This flap shuts the cuff on both gloves of a hand training set, so we need 40,000 a year. Take x across the wrist from the glove's centre line, toward the side where the flap is sewn on.

On the powered glove the cuff's flat face ends at x 18 and then turns through 90° with an outside radius of 14. The cuff is open along that side: the edge of the glove's back lies 16 below that face, and the flap is sewn to the back's cloth just past it and hooks onto the palm half. On the sensing glove it must also cover a slit 15 from the edge of the flat, on a cuff of nearly the same outline. Both cuffs take hook. Leave the powered cuff's 4.5 end binding free; on the sensing glove an opening begins 38 from the cuff's end. Your edges get a 4.5 binding too. A carer opens it with one hand. At worst the glove hangs from it: 0.2 kg, 2 N.

A strip that bends only one way can be die cut flat and curled over a form, which is cheaper to tool than a last. The cloth is 2 thick, with hook on the inner face so that it grips wherever it lands.

It is 34 wide, which stops just short of the sensing glove's opening. The flat runs 40 across the cuff, from x -22 to 18, so it covers the slit on the sensing glove with room on both sides. Inside the binding that leaves roughly 800 mm² of hook, and 2 N along the cuff is next to nothing over that area. If the glove hangs by the flap's free end, though, the hook peels, and only its width counts: 34 - 2 x 4.5 = 25. At the 0.1 to 0.2 N/mm that is usual for hook and loop, it holds 2.5 to 5 N. At the rounded end the hook starts only 4 wide, so the tip lifts first, but 4 further in it is 20 wide and holds 2 N even at 0.1 N/mm. So the flap carries the 2 N and still opens with one hand, but there is little to spare, so the hook must keep its full width.

The turn has an outer radius of 16, which is the cuff's 14 plus the cloth. A straight tail of 8 follows, and 6 of it reach past the edge of the powered glove's back for the stitching. The free end has R15 corners, so there is no sharp corner to catch on a sleeve.

The model, in build123d:

```python
"""Wrist flap. Sewn on at one end, it closes the glove's opening; its inner face is hook tape, which holds on the loop-faced cuff.
y = 0 is the flap's outer face, and +y points into the cuff, whose flat face lies at y = 2.
z = 0 is the flap's edge toward the cuff's end: 4.5 from that end on the powered glove, 3 on the sensing glove's centre line."""

import math
from build123d import *

RISE = 13.5  # from the cloth to the bellows' axis
PLAY = 0.1
WRAP_T, CLOTH_T, PATCH_T = 2, 1.5, 1
FINGER_SIZE = (23, 20)
THUMB_SIZE = (25, 22)
ARCH_ANGLE = 115
BINDING_T = 0.5
LAP_TAIL = 3
LAP_ANGLE = 120
LINING_T = 0.5
LINING_ANGLE = 62
SEAM_Y, PALM_Y, CUFF_Y, CUFF_Z, SEAM_Z = 34, 50, 10.5, 6, 94
WRAP_ROWS = [(CUFF_Z, -32, 43, CUFF_Y), (24, -32, 43, CUFF_Y), (42, -32, 46, 11.2), (60, -35, 53.5, 13.3), (77, -39, 58.5, RISE), (SEAM_Z, -43, 66, RISE)]  # z, left, right, back
EDGE_R = 14
KNUCKLE_RIGHT, KNUCKLE_R, LITTLE_ROOT_W = 45, 10, 7
FLAP_W, FLAP_REACH, FLAP_R = 34, 22, 15
WEB_SEWN = 22
WEB_TAB = (16, 50, 76)
THUMB_BACK_TAB = (18, 56, 55)
THUMB_PALM_TAB = (20, 34, 68)


def sin(degrees):
    return math.sin(math.radians(degrees))


def cos(degrees):
    return math.cos(math.radians(degrees))


FINGER_FLAT, FINGER_R, THUMB_R = (FINGER_SIZE[0] - FINGER_SIZE[1]) / 2, FINGER_SIZE[1] / 2, THUMB_SIZE[1] / 2
STRAP_R = (PALM_Y + PATCH_T + 2 * CLOTH_T - RISE) / 2
CUFF_LEFT = WRAP_ROWS[0][1]
CURLS = {
    "thumb": (CLOTH_T, (-FINGER_FLAT, THUMB_R, 180, FINGER_FLAT - PLAY), (FINGER_FLAT, THUMB_R, 180, FINGER_FLAT - PLAY)),
    **{name: (CLOTH_T, (-FINGER_FLAT, r, 90, LAP_TAIL), (FINGER_FLAT, r, 180, 2 * FINGER_FLAT - PLAY, r - CLOTH_T, LAP_ANGLE))
       for name, r in (("finger sleeve", FINGER_R), ("thumb sleeve", THUMB_R))},
    "lining": (LINING_T, (-FINGER_FLAT, FINGER_R - CLOTH_T, LINING_ANGLE, 0), (FINGER_FLAT, FINGER_R - CLOTH_T, LINING_ANGLE, 0)),
    "arch": (CLOTH_T, (-FINGER_FLAT, FINGER_R, ARCH_ANGLE, 0), (FINGER_FLAT, FINGER_R, ARCH_ANGLE, 0)),
    "little root": (CLOTH_T, (-FINGER_FLAT, FINGER_R, ARCH_ANGLE, 0), (LITTLE_ROOT_W, 0, 0, 0)),
    "knuckle": (CLOTH_T, (WRAP_ROWS[-1][1] + EDGE_R, 0, 0, 0), (KNUCKLE_RIGHT - KNUCKLE_R, KNUCKLE_R, 80, 0)),
    "flap": (WRAP_T, (-FLAP_REACH, 0, 0, 0), (-CUFF_LEFT - EDGE_R, EDGE_R + WRAP_T, 90, 8)),
    "flap binding": (BINDING_T, (-FLAP_REACH, 0, 0, 0), (-CUFF_LEFT - EDGE_R, EDGE_R + WRAP_T + BINDING_T, 90, 8)),
    "web strap": (CLOTH_T, (-WEB_SEWN, 0, 0, 0), (0, STRAP_R, 180, WEB_TAB[2] - 5)),
    "thumb strap": (CLOTH_T, (5 - THUMB_BACK_TAB[2], 0, 0, 0), (0, STRAP_R, 180, THUMB_PALM_TAB[2] - 5)),
}


def curl_line(name, depth):
    """The edges of a curl's section, at that depth under its outer face."""
    _, left, right = CURLS[name]
    edges = [Edge.make_line((left[0], depth), (right[0], depth))]
    for side, (x, radius, angle, tail, *tuck) in ((-1, left), (1, right)):
        if angle:
            arc = [Vector(x + side * (radius - depth) * sin(a), radius - (radius - depth) * cos(a)) for a in (0, angle / 2, angle)]
            edges.append(Edge.make_three_point_arc(*arc))
        if tail:
            edges.append(Edge.make_line(arc[-1], arc[-1] + Vector(side * cos(angle), sin(angle)) * tail))
        if tuck:
            start, r = edges[-1] @ 1, tuck[0] - depth
            edges.append(Edge.make_three_point_arc(*(start + Vector(side * (sin(angle + a) - sin(angle)), cos(angle) - cos(angle + a)) * r for a in (0, tuck[1] / 2, tuck[1]))))
    return edges


def curled(name, low, high, outline=None):
    """Cloth of that curl from z = low to high, cut to what lies in the outline; its cut edges stand square to the cloth."""
    thickness = CURLS[name][0]
    faces = [Face.extrude(Pos(0, 0, low) * edge, (0, 0, high - low)) for edge in curl_line(name, thickness / 2)]
    if outline:
        faces = [part for face in faces if (common := face & outline) for part in common.faces()]
    with BuildPart() as cloth:
        for face in faces:
            thicken(face, thickness / 2, both=True)
    return cloth.part


def flap_outline(inset=0):
    with BuildPart() as outline:
        with BuildSketch(Plane.XZ) as face:
            with Locations((inset - FLAP_REACH, FLAP_W / 2)):
                Rectangle(4 * FLAP_REACH, FLAP_W - 2 * inset, align=(Align.MIN, Align.CENTER))
            fillet(face.vertices().group_by(Axis.X)[0], FLAP_R - inset)
        extrude(amount=SEAM_Y, both=True)
    return outline.part


with BuildPart() as flap:
    add(curled("flap", 0, FLAP_W))
    add(flap_outline(), mode=Mode.INTERSECT)

result = flap.part
```
